Twelve separate teeth form the stator ring of a ten-pole servo motor, and this is the sheet they are stacked from. The finished ring is 62 mm outside (+0.085/0), 38 mm in the bore and 37 mm long; a shrunk aluminium housing squeezes it from outside. Each tooth is wound on its own with 50 turns of 0.56 mm wire before it joins its neighbours, and has an end cap at each end, whose 1.5 mm peg enters 28.8 mm from the axis. The magnets put about 0.7 T on average over a tooth's 30 degrees of bore, at up to 667 Hz. Peak torque is 4.2 N m over the whole ring. We use 17.76 million sheets a year.

At nearly 18 million a year the sheet is blanked in a compound die, from 0.5 mm M400-50A strip with bonding varnish, so the stacks need no rivets or welds that would short the sheets.

The tooth is 5.5 mm wide: 0.7 T over a 9.95 mm pitch becomes about 1.3 T in it, which leaves room for the coil's own field. The yoke carries half that flux in each direction and is 2.8 mm thick beside the joint. An 8.4 mm shoe leaves slot openings of 1.5 mm, which is no hindrance, as the coil is wound before the ring closes.

Each joint has a dovetail with a 0.9 mm neck and a 1.6 mm head on one side and its socket on the other, with 0.02 mm of play. It locates the teeth while the ring is handled; the housing then presses the flat joint faces shut. A 1.6 mm hole takes the stacking pin and later the caps' pegs.

The part in FreeCAD (millimetres):

```python
"""Stator lamination. Each tooth slides into its neighbours' dovetails, and the shrunk housing presses the joints shut."""

import math
import FreeCAD as App
import Part
from FreeCAD import Vector

SHEET = 0.5
TEETH = 12
TOOTH_PITCH = 360 / TEETH
STATOR_OD, STATOR_BORE = 62, 38
TOOTH_W, SHOE_W, SHOE_BACK, YOKE_FACE = 5.5, 8.4, 20.5, 27.2
DOVETAIL_CIRCLE, DOVETAIL_NECK, DOVETAIL_HEAD, DOVETAIL_L, DOVETAIL_R, DOVETAIL_PLAY = 59.2, 0.9, 1.6, 1, 0.2, 0.02
PEG_SPOT, PEG_HOLE = 28.8, 1.6


def polar(r, degrees):
    return r * math.cos(math.radians(degrees)), r * math.sin(math.radians(degrees))


def slope(length, degrees):
    return length * math.tan(math.radians(degrees))


def outline(points):
    """A closed polygon as a face; a third number rounds that corner."""
    corners = [Vector(p[0], p[1], 0) for p in points]
    pieces = []  # start, middle and end of each corner
    for i, p in enumerate(points):
        corner = corners[i]
        if len(p) < 3:
            pieces.append((corner, None, corner))
            continue
        radius = p[2]
        back = (corners[i - 1] - corner).normalize()
        ahead = (corners[(i + 1) % len(corners)] - corner).normalize()
        inward = (back + ahead).normalize()
        half_angle = back.getAngle(ahead) / 2
        setback = radius / math.tan(half_angle)
        middle = corner + inward * (radius / math.sin(half_angle) - radius)
        pieces.append((corner + back * setback, middle, corner + ahead * setback))

    edges = []
    for i, (start, middle, end) in enumerate(pieces):
        edges.append(Part.LineSegment(pieces[i - 1][2], start).toShape())
        if middle is not None:
            edges.append(Part.Arc(start, middle, end).toShape())
    return Part.Face(Part.Wire(edges))


def dovetail(angle, play=0):
    """The dovetail on the joint face at that angle, from the inside outward."""
    (c, s), middle = polar(1, angle), DOVETAIL_CIRCLE / 2
    neck, head, length = DOVETAIL_NECK / 2 + play, DOVETAIL_HEAD / 2 + play, DOVETAIL_L + play
    return [(c * r - s * t, s * r + c * t, DOVETAIL_R) for r, t in ((middle - neck, 0), (middle - head, length), (middle + head, length), (middle + neck, 0))]


half, bore, tooth, shoe = TOOTH_PITCH / 2, STATOR_BORE / 2, TOOTH_W / 2, SHOE_W / 2
tip, root = math.sqrt(bore**2 - shoe**2), slope(YOKE_FACE, half)
lamination = outline([(bore - 1, -shoe), (tip + 1, -shoe), (SHOE_BACK, -tooth), (YOKE_FACE, -tooth), (YOKE_FACE, -root), *dovetail(-half, DOVETAIL_PLAY), polar(STATOR_OD, -half),
                      polar(STATOR_OD, half), *dovetail(half)[::-1], (YOKE_FACE, root), (YOKE_FACE, tooth), (SHOE_BACK, tooth), (tip + 1, shoe), (bore - 1, shoe)]).extrude(Vector(0, 0, SHEET))

# the ring's seams lie opposite the tooth
ring = Part.makeCylinder(STATOR_OD / 2, SHEET).cut(Part.makeCylinder(bore, SHEET))
ring = ring.rotated(Vector(0, 0, 0), Vector(0, 0, 1), 180)
lamination = lamination.common(ring)
lamination = lamination.cut(Part.makeCylinder(PEG_HOLE / 2, SHEET, Vector(PEG_SPOT, 0, 0)))  # for the stacking pin and the insulator's peg

result = lamination.removeSplitter()
Part.show(result)
```
